Four motors in a robot arm each drive a spur pinion that slides onto a keyed shaft. An M8 screw in the shaft's end must keep the pinion against its shoulder. This piece passes the screw's force to the pinion.

- One design serves all four. Pinion bores are 32 mm (one) and 24 mm (three), with 0.5 mm chamfers.
- Each bore has a keyway that runs out through the end face: 10 mm wide and 19.2 mm from the axis to its floor at the 32 mm bore, 8 mm and 15.2 mm at the others.
- Each pinion's end face is flat out to at least 53 mm diameter and stands at least 1 mm proud of the shaft's end.
- Screw heads are 13 or 14 mm across.
- Other gears leave a space 45 mm across round the axis.
- Spur teeth give no thrust; 1 kN of clamping is enough.
- It runs in grease, at up to 4,000 rpm.
- Yearly need: 1,200.

The 32 mm bore sets the size. A disc of 38 mm bears on a ring 2.5 mm wide outside that bore's chamfer, and on a wider one at the 24 mm bores. The keyway cuts right through the narrow ring, but takes only 10 mm of its 110 mm length. It stays inside the 45 mm space. The hole is 9 mm, the normal clearance for M8.

The disc bridges the bore, so it bends. At 3 mm thick and 1 kN, the stress is at most about 2.2 × 1,000 / 3² = 240 MPa, which C45 bears. The screw could pull much harder than that and would dish the disc, so its tightening torque must be set for the washer and the thread secured with locking compound.

It is a plain flat ring, laser-cut from sheet. It needs no coating in grease.

CAD program (CadQuery, mm):

```python
"""Pinion washer."""

import cadquery as cq

PINION_WASHER = (38, 3)
CLEARANCE = {3: 3.4, 4: 4.5, 4.2: 4.5, 5: 5.5, 6: 6.6, 8: 9, 10: 11, 12: 13.5, 16: 17.5, 20: 24}

inner = CLEARANCE[8] / 2
outer = PINION_WASHER[0] / 2
thick = PINION_WASHER[1]

result = cq.Workplane("XY").circle(outer).circle(inner).extrude(thick)
```
